Joins a machine's drive axle to the two cross rods on which its chassis slides sideways. One on each side; 300 a year.

Datum: axle centre, x rearward, z up, mm.
- Axle tube, 60 across, at (0, 0). It is raised into place from below once this part is on the rods. Its flange has M10 threads at (±47, ±30).
- Rod spigots, 25 across and 9.5 long, at (150, −10) and (150, 175); a bolt and washer on each rod's end must clamp this part. The rods' spacing can be 1 out.
- Actuator anchor, left side only: M8 at (195.5, 74) and (195.5, 96). The actuator pushes and pulls square to this part with up to 6 kN, on a line through (150, 85).
- Hood posts, M6: (112, 193), (200, 193), (205, 121).
- It stops the sliding chassis.
- Worst load: 9 kN down on the lower rod.
- Room: 100 ahead, 240 behind, 230 above, 100 below. Wet sites.

The load hangs 150 mm behind the axle, so it turns the part with 9 kN × 0.15 m = 1.35 kN m. The rods, 185 mm apart, answer with 7.3 kN each. These forces lie in one plane, which suits a flat plate: S355, laser-cut, and painted against the wet with its seats and threads masked.

It is 10 mm thick, 0.5 more than the spigots are long, so the washers clamp the plate and not the rod. The lower seat takes both forces, 11.6 kN together: 11,600 / (25 × 9.5) = 49 MPa.

The actuator works across the plate, 95 mm above the lower rod and 90 below the upper one, and bends it with 6,000 × 95 × 90 / 185 = 277,000 N mm. A strip 140 wide, less a 9 mm hole, bears that with 277,000 / (131 × 10² / 6) = 127 MPa, against a yield of 355. The anchor's screws stand 45.5 mm behind the actuator's line, so they also bend the plate about an upright axis, with 6,000 × 45.5 = 273,000 N mm. A strip 100 high, less two 9 mm holes, bears that with 273,000 / (82 × 10² / 6) = 200 MPa.

The chassis slides on the rods, so they can't hold this force; they only share it with the plate on the other side. Each plate takes about 3 kN on to the axle's rear bolts, 103 mm ahead of the rods, which bends it there with 3,000 × 103 = 309,000 N mm. A strip 100 high, less two 11 mm holes, bears that with 309,000 / (78 × 10² / 6) = 238 MPa, the highest of the three and still under 355.

The lower seat is reamed to 25 and fixes the height. The upper one is a slot 25.2 wide with 1.5 mm of travel each way, so the second rod finds its own height before it is bolted.

A slot 62 wide, open at the bottom, lets the axle tube come up from below. The anchor's holes are in every plate, so one blank serves both sides.

The model, in FreeCAD:

```python
"""Carrier plate, drawn flat: origin at the axle's centre, x rearward, y up (the brief's z), thickness along z."""

import math
import FreeCAD as App
import Part
from FreeCAD import Vector

HEAVY = 10
CLEAR = {3: 3.4, 4: 4.5, 5: 5.5, 6: 6.6, 8: 9, 10: 11, 12: 13, 16: 17.5}  # ISO 273
FRONT_TYRE = (205, 102, 40)
AXLE_Z = FRONT_TYRE[0]
AXLE_TUBE = 60
AXLE_BOLTS = [(x, AXLE_Z + z) for x in (-47, 47) for z in (-30, 30)]
SHIFT_X = 150
SHIFT_Z = 290
SHIFT_BOLT = (16, 25, 12, 18, 24, 11)
ROD_SPIGOT = 25
ROD_Z = (195, 380)
ROD_FLOAT = 1.5  # the upper rod finds its own height in the carriers' slots before it is bolted
CARRIER = [(-75, 150, 10), (220, 150, 10), (220, 420, 25), (105, 420, 25), (-75, 290, 25)]
BLOCK_X = SHIFT_X + SHIFT_BOLT[1] / 2
BLOCK_SCREWS = [(BLOCK_X + 33, SHIFT_Z + z) for z in (-11, 11)]
HOOD_SCREWS = [(112, 398), (200, 398), (205, 326)]  # clear of the tyres; the hood's front straddles the axle


def sin(angle):
    return math.sin(math.radians(angle))


def tan(angle):
    return math.tan(math.radians(angle))


def outline(corners):
    """A face through corners (x, y) or (x, y, radius)."""
    spots, ends = [Vector(c[0], c[1], 0) for c in corners], []
    for k, corner in enumerate(corners):
        here = spots[k]
        back, on = (spots[k - 1] - here).normalize(), (spots[(k + 1) % len(spots)] - here).normalize()
        half, radius = math.degrees(back.getAngle(on)) / 2, corner[2] if len(corner) > 2 else 0
        ends.append((here + back * (radius / tan(half)), here + (back + on).normalize() * (radius / sin(half) - radius), here + on * (radius / tan(half))))
    edges = []
    for before, (start, middle, end) in zip(ends[-1:] + ends, ends):
        if (start - before[2]).Length > 1e-6:
            edges.append(Part.LineSegment(before[2], start).toShape())
        if (end - start).Length > 1e-6:
            edges.append(Part.Arc(start, middle, end).toShape())
    return Part.Face(Part.Wire(edges))


def slot(x, y, length, width):
    """An upright slot's cutter, centred on (x, y), with the given length between its arcs' centres."""
    r, low, high = width / 2, y - length / 2, y + length / 2
    edges = [
        Part.LineSegment(Vector(x + r, low, 0), Vector(x + r, high, 0)),
        Part.Arc(Vector(x + r, high, 0), Vector(x, high + r, 0), Vector(x - r, high, 0)),
        Part.LineSegment(Vector(x - r, high, 0), Vector(x - r, low, 0)),
        Part.Arc(Vector(x - r, low, 0), Vector(x, low - r, 0), Vector(x + r, low, 0)),
    ]
    return Part.Face(Part.Wire([e.toShape() for e in edges])).extrude(Vector(0, 0, HEAVY))


def pierce(points, diameter):
    return [Part.makeCylinder(diameter / 2, HEAVY, Vector(x, y, 0)) for x, y in points]


plate = outline(CARRIER).extrude(Vector(0, 0, HEAVY))
cutters = [slot(0, AXLE_Z - AXLE_TUBE, 2 * AXLE_TUBE, AXLE_TUBE + 2)]
cutters += pierce(AXLE_BOLTS, CLEAR[10])
cutters += pierce([(SHIFT_X, ROD_Z[0])], ROD_SPIGOT)
cutters.append(slot(SHIFT_X, ROD_Z[1], 2 * ROD_FLOAT, ROD_SPIGOT + 0.2))
cutters += pierce(BLOCK_SCREWS, CLEAR[8])
cutters += pierce(HOOD_SCREWS, 6)
plate = plate.cut(cutters)

# from the machine's side view to the axle's centre
result = plate.translated(Vector(0, -AXLE_Z, 0))
Part.show(result)
```
